A headlamp and a small camera need a common housing on the left, seen from in front, of a patrol robot's white ASA hood. From the centre of the lamp's front face, the camera's centre is 75 mm outboard, 47 mm up and 77 mm back. The lamp is 86 mm across, 22 mm deep and weighs 205 g; the camera is 64 mm across, 9 mm deep, weighs 70 g, and has a flat on top, 30 mm from its centre, that levels it. The hood's rim plane passes 7 mm behind and 20 mm below the lamp's centre and rises rearward at 34 degrees; below it is a fixed skirt, which the housing must not touch as the hood lifts. Leads enter through two 16 mm holes in the hood behind. Full sun and rain; 40 a year.

One teardrop shell round both units has a smooth outline and a single joint with the hood. I print it in ASA: it stands sunlight, bonds to the hood, and forty a year need no mould. It stands on the lamp's rim while printing, with support under both pockets' ledges and under the camera's part, which is set back.

Each unit drops into a pocket 0.2 mm larger in radius and rests on a 3 mm ledge, with an open bore behind for its lead. A bed of silicone holds it there and keeps the rain out. The walls round the pockets are 3.8 mm. A small land in the camera's pocket meets its flat, so it can only go in level.

Round the lamp the shell flares by 6 mm toward the back, where it runs into the camera's part. The back is cut to two surfaces: above the rim it follows the hood with 0.2 mm for glue, and below it stays 2.5 mm ahead of the skirt, so the hood lifts freely.

The model, in build123d:

```python
"""Left lamp pod, in the robot's coordinates: X across, with outboard toward -X here, Y back and Z up. The centre of the lamp's front face lies at (-295, -745, 526)."""

import math
from bisect import bisect
from functools import cache
from build123d import *

def sind(angle):
    return math.sin(math.radians(angle))


def cosd(angle):
    return math.cos(math.radians(angle))


WHEELBASE = 950
SEAM = 1
HEM_Z = 130
NOSE_Y, TAIL_Y = -900, 785
TUCK_UNDER = 35
HOOD_LIP = (-738, 506)  # y, z: the hood's rim lies in a plane that rises from here
HOOD_SLOPE = 34
LIP_OVERHANG, LIP_HEIGHT = 25, 66
EGG_CENTRE = (0, 520)
EGG_PROFILE = [(-778, 520), (-752, 615), (-686, 708), (-484, 890), (-226, 1030), (30, 1110), (250, 1136), (450, 1116), (615, 1020), (705, 800), (728, 520)]  # y, z on the centre line
EGG_CROWN = [(0, 140), (40, 66), (90, 34), (135, 62), (180, 60)]  # angle round the profile, fall at 400 from the centre line
EGG_CORNER = [(0, 100), (40, 108), (90, 125), (135, 175), (180, 150)]  # the same angle, radius toward the flank
EGG_HALF_WIDTH = [(100, 448), (400, 448), (700, 432), (950, 398), (1200, 350)]  # z, half width
EGG_TAPER = [(-900, -10), (-400, 8), (0, 8), (500, -32), (900, -95)]  # y, added to that width
SWELL = dict(y=-520, half_length=115, half_width=190, height=10)  # the low oval on the hood
FLANK_WINDOW = dict(y=-150, z=1050, half_length=560, half_height=345, ledge=55, depth=12, front=-450, top=850, fade=290)  # the shallow recess in each upper flank; it runs out toward hood and roof
APRON = dict(y=-765, z=340, lean=20, half_width=400, under_rim=30, top=530, corner=100)
APRON_RIB = dict(half_width=65, flank=40, height=5)
FRONT_BUMPER = dict(half=504, length=560, top=330, shelf=16, corner=200, edge=20, tuck=130, bow=7)
REAR_BUMPER = dict(half=488, length=450, top=325, shelf=32, corner=170, edge=30, tuck=130, bow=7)
FRONT_WING = dict(x=440, half=523, y=-430, z=200, top=528, ahead=372, behind=310)
REAR_WING = dict(x=400, half=513, y=430, z=200, top=545, ahead=370, behind=305, sweep=0.5)
WING_DRAFT = 0.05  # the wings draw in toward the ends
WING_BLEND, BUMPER_BLEND, APRON_BLEND = 32, 38, 46
HOOD_PLANE = Plane((0, *HOOD_LIP), x_dir=(1, 0, 0), z_dir=(0, -sind(HOOD_SLOPE), cosd(HOOD_SLOPE)))


def batten(rows):
    """The fair curve through rows (t, value), as a function of t."""
    ts, vs = zip(*rows)
    bow = [0.0] * len(ts)
    for _ in range(30):
        for i in range(1, len(ts) - 1):
            a, b = ts[i] - ts[i - 1], ts[i + 1] - ts[i]
            bow[i] = (6 * ((vs[i + 1] - vs[i]) / b - (vs[i] - vs[i - 1]) / a) - a * bow[i - 1] - b * bow[i + 1]) / (2 * (a + b))

    def value(t):
        i = min(max(bisect(ts, t) - 1, 0), len(ts) - 2)
        h = ts[i + 1] - ts[i]
        u = min(max((t - ts[i]) / h, 0), 1)
        return (1 - u) * vs[i] + u * vs[i + 1] + h * h / 6 * (((1 - u) ** 3 - 1 + u) * bow[i] + (u ** 3 - u) * bow[i + 1])
    return value


def ease(t):
    t = min(max(t, 0), 1)
    return t ** 3 * (10 - 15 * t + 6 * t * t)


def blend(a, b, width):
    """Two bodies joined, with a fillet between them."""
    return min(a, b) - width * max(1 - abs(a - b) / (2 * width), 0) ** 3 / 3


def round_off(a, b, width):
    """What two bodies share, with the edge rounded."""
    return -blend(-a, -b, width)


def corner(a, b, radius):
    """Two square faces that meet in a radius."""
    a, b = a + radius, b + radius
    return (max(a, 0) ** 2.4 + max(b, 0) ** 2.4) ** (1 / 2.4) + min(max(a, b), 0) - radius


egg_radius = batten([(math.degrees(math.atan2(z - EGG_CENTRE[1], EGG_CENTRE[0] - y)), math.dist((y, z), EGG_CENTRE)) for y, z in EGG_PROFILE])
egg_crown, egg_corner, egg_half_width, egg_taper = map(batten, (EGG_CROWN, EGG_CORNER, EGG_HALF_WIDTH, EGG_TAPER))


def over_rim(y, z):
    return (z - HOOD_LIP[1]) * cosd(HOOD_SLOPE) - (y - HOOD_LIP[0]) * sind(HOOD_SLOPE)


def flank_window(y, z):
    """How deep the recess is here."""
    w = FLANK_WINDOW
    oval = (abs((y - w["y"]) / w["half_length"]) ** 2.5 + abs((z - w["z"]) / w["half_height"]) ** 2.5) ** 0.4
    return w["depth"] * ease((1 - oval) * w["half_height"] / w["ledge"]) * ease((y - w["front"]) / w["fade"]) * (1 - ease((z - w["top"]) / w["fade"]))


def egg(x, y, z):
    dy, dz = EGG_CENTRE[0] - y, abs(blend(EGG_CENTRE[1] - z, 0, 40))
    angle = math.degrees(math.atan2(dz, dy))
    top = math.hypot(dy, dz) - egg_radius(angle) + egg_crown(angle) * (x / 400) ** 2
    flank = x - egg_half_width(z) - egg_taper(y) + flank_window(y, z)
    under_lip = LIP_OVERHANG * (1 - ease((over_rim(y, z) + LIP_HEIGHT / 3) / (LIP_HEIGHT * 4 / 3)))
    oval = math.hypot(x / SWELL["half_width"], (y - SWELL["y"]) / SWELL["half_length"])
    return corner(top + under_lip * ease(-y / 450), flank, egg_corner(angle)) - SWELL["height"] * ease((1.25 - oval) / 0.7) * (over_rim(y, z) > 0)


def apron(x, y, z):
    a, rib = APRON, APRON_RIB
    front = (a["y"] - y) * cosd(a["lean"]) + max(z - a["z"], -60) * sind(a["lean"]) - rib["height"] * ease(0.5 + (rib["half_width"] - x) / rib["flank"])
    top = round_off(over_rim(y, z) + a["under_rim"], z - a["top"], 40)
    return round_off(round_off(corner(front, x - a["half_width"], a["corner"]), top, 60), y + WHEELBASE / 2 - 220, 60)


def bumper(x, out, z, b):
    """out: how far beyond the end of the body."""
    face = out + b["bow"] * (x / 250) ** 2
    plan = corner(face, x - b["half"], b["corner"])
    shelf = (z - b["top"]) * cosd(b["shelf"]) + max(face, -200) * sind(b["shelf"])
    return round_off(round_off(plan, shelf, b["edge"]), -out - b["length"], 50)


def wing(x, y, z, w):
    rise = max(z - w["z"], 0) / (w["top"] - w["z"])
    ahead = w["ahead"] * (1 + w.get("sweep", 0) * (1 - ease((z - HEM_Z + 100) / 450)))
    along = max((w["y"] - y) / ahead, (y - w["y"]) / w["behind"])
    fill = (abs(x - w["x"] + WING_DRAFT * (abs(y) - WHEELBASE / 2)) / (w["half"] - w["x"])) ** 2.6 + (along ** 2.3 + rise ** 2.3) ** 2
    return (fill ** (1 / 3.4) - 1) * 170


def skin(x, y, z):
    """Less than 0 inside the body, 0 on its skin."""
    x = abs(x)
    body = blend(egg(x, y, z), apron(x, y, z), APRON_BLEND)
    body = blend(body, blend(wing(x, y, z, FRONT_WING), wing(x, y, z, REAR_WING), 10), WING_BLEND)
    out, b = (NOSE_Y - y, FRONT_BUMPER) if y < 0 else (y - TAIL_Y, REAR_BUMPER)
    tuck = (max(HEM_Z + b["tuck"] - z, 0) / b["tuck"]) ** 3 * (10 + TUCK_UNDER * ease((x - 220) / 280) * ease((abs(y) - 560) / 200))
    return blend(body, bumper(x, out, z, b), BUMPER_BLEND * (0.6 + 0.4 * ease((z - 260) / 90))) + tuck


def on_skin(origin, way, surface=skin):
    """Where a ray from inside the body meets the skin, and the outward normal there."""
    (x, y, z), (u, v, w) = origin, Vector(way).normalized()
    near, far = 0, 1300
    a, b = surface(x, y, z), surface(x + far * u, y + far * v, z + far * w)
    for step in range(60):
        t = (near + far) / 2 if step < 6 else (near * b - far * a) / (b - a)
        p = (x + t * u, y + t * v, z + t * w)
        f = surface(*p)
        if abs(f) < 1e-4:
            break
        near, far, a, b = (t, far, f, b) if f < 0 else (near, t, a, f)
    return Vector(p), Vector([surface(*(c + 0.01 * (i == k) for k, c in enumerate(p))) - f for i in range(3)]).normalized()


def steps(first, last, count):
    return [first + (last - first) * k / (count - 1) for k in range(count)]


def sections(rays, surface=skin):
    """Rows of (point, normal), one row a section."""
    return [[on_skin(origin, way, surface) for origin, way in row] for row in rays]


def skirt_sections(y, end, fans, count, points):
    """fans: rows of (share of the way up, height at the centre, rise outward, fall toward the end)."""
    height, rise, fall = (batten([(row[0], row[k]) for row in fans]) for k in (1, 2, 3))
    turns = [a + 5 * sind(3 * a) * cosd(a) ** 2 for a in steps(-90, 90, points)]
    return sections([[((0, y, height(k)), (sind(a), end * cosd(a), rise(k) - fall(k) * cosd(a))) for a in turns] for k in steps(0, 1, count)])


@cache
def front_sections():
    return skirt_sections(-420, -1, [(0, 95, 0, 0), (0.17, 195, 0.09, 0), (0.39, 240, 0.2, 0.02), (0.65, 350, 0.2, 0.14), (1, 755, 0, 0.67)], 59, 125)


@cache
def egg_sections():
    crown = lambda x, y, z: egg(abs(x), y, z)
    fan = batten([(0, -13), (0.27, 16), (0.55, 55), (1, 176)])
    return sections([[((0, 30, 600), (cosd(b), -sind(b) * cosd(fan(k)), sind(b) * sind(fan(k)))) for b in (b + 8 * sind(2 * b) for b in steps(5, 175, 59))] for k in steps(0, 1, 78)], crown)


@cache
def lofted(rows, offset=0):
    """The face through the sections that rows() gives, offset outside the skin."""
    return Shell.make_loft([Wire([Edge.make_spline([p + n * offset for p, n in row], parameters=list(range(len(row))))]) for row in rows()]).face()


def trimmed(part, face, keep):
    """What lies on the same side of a loft as the point keep."""
    halves = part.split(face, keep=Keep.ALL)
    return min((solid for half in halves for solid in half.solids()), key=lambda solid: (not solid.is_inside(keep), -solid.volume))


HOOD_PROUD = 3
LAMP = (295, -745, 526)
PORT = (370, -668, 573)


def over_hood_rim(gap=0):
    return Solid.make_box(1400, 2000, 800, HOOD_PLANE.shift_origin(HOOD_PLANE.from_local_coords((-700, -300, 0))).offset(gap))


BOND_LINE = 0.2
Y = Vector(0, 1, 0)
Z = Vector(0, 0, 1)


def facing(point, way=Z, x_dir=None):
    return Location(Plane(point, x_dir=x_dir, z_dir=way))


def turned(profile):
    """A round piece from its profile of (radius, z)."""
    with BuildPart() as piece:
        with BuildSketch(Plane.XZ):
            Polygon(*profile, align=None)
        revolve(axis=Axis.Z)
    return piece.part


def block(x0, x1, y0, y1, z0, z1):
    return Solid.make_box(x1 - x0, y1 - y0, z1 - z0, Plane((x0, y0, z0)))


LAMP_SIZE, LAMP_DEPTH, PORT_SIZE, PORT_DEPTH, PORT_FLAT, POD_WALL = 86, 22, 64, 9, 30, 4
POD_FLARE, POD_BACK = 6, -604


def teardrop(a, big, b, small):
    """Two circles and their tangents."""
    way, lean = math.degrees(math.atan2(b[1] - a[1], b[0] - a[0])), math.degrees(math.acos((big - small) / math.dist(a, b)))
    on = lambda centre, r, angle: (centre[0] + r * cosd(way + angle), centre[1] + r * sind(way + angle))
    with BuildSketch() as outline:
        with BuildLine():
            ThreePointArc(on(a, big, lean), on(a, big, 180), on(a, big, -lean))
            ThreePointArc(on(b, small, -lean), on(b, small, 0), on(b, small, lean))
            for angle in (lean, -lean):
                Line(on(a, big, angle), on(b, small, angle))
        make_face()
    return outline.sketch


@cache
def make_right_lamp_pod():
    """A teardrop round a lamp and the camera port beside it; it hangs on the hood's lip and keeps clear of the skirt."""
    lamp, port, step_back = LAMP_SIZE / 2 + POD_WALL, PORT_SIZE / 2 + POD_WALL, PORT[1] - LAMP[1]
    room = block(LAMP[0] - 70, PORT[0] + 60, LAMP[1] - 20, POD_BACK + 10, LAMP[2] - 70, PORT[2] + 55)
    inside = (LAMP[0] - 30, PORT[1] + 30, 0)
    with BuildPart() as pod:
        add(facing(LAMP, Y) * turned([(0, 0), (lamp - 1.5, 0), (lamp, 1.5), (lamp + POD_FLARE, step_back + 1), (0, step_back + 1)]))
        with BuildSketch(Plane.XZ.offset(-PORT[1])):
            add(teardrop((LAMP[0], LAMP[2]), lamp + POD_FLARE + 0.5, (PORT[0], PORT[2]), port))
        extrude(amount=PORT[1] - POD_BACK)
        for at, r, depth in ((LAMP, LAMP_SIZE / 2, LAMP_DEPTH), (PORT, PORT_SIZE / 2, PORT_DEPTH)):
            add(facing(at, Y) * turned([(0, 0), (r + 0.2, 0), (r + 0.2, depth), (r - 3, depth), (r - 3, 200), (0, 200)]), mode=Mode.SUBTRACT)
        add(Pos(PORT) * block(-12, 12, 0, PORT_DEPTH, PORT_FLAT + 0.2, PORT_SIZE / 2 + 1))  # the flat that levels the camera
        add(trimmed(room & over_hood_rim(SEAM / 2), Pos(0, -BOND_LINE, 0) * lofted(egg_sections, HOOD_PROUD), Vector(inside) + Z * (PORT[2] + 40)), mode=Mode.SUBTRACT)
        add(trimmed(room - over_hood_rim(SEAM / 2), Pos(0, -2.5, 0) * lofted(front_sections), Vector(inside) + Z * LAMP[2]), mode=Mode.SUBTRACT)
    return pod.part


part = make_right_lamp_pod()

with BuildPart() as other:
    add(mirror(part, about=Plane.YZ, mode=Mode.PRIVATE))

result = other.part
```
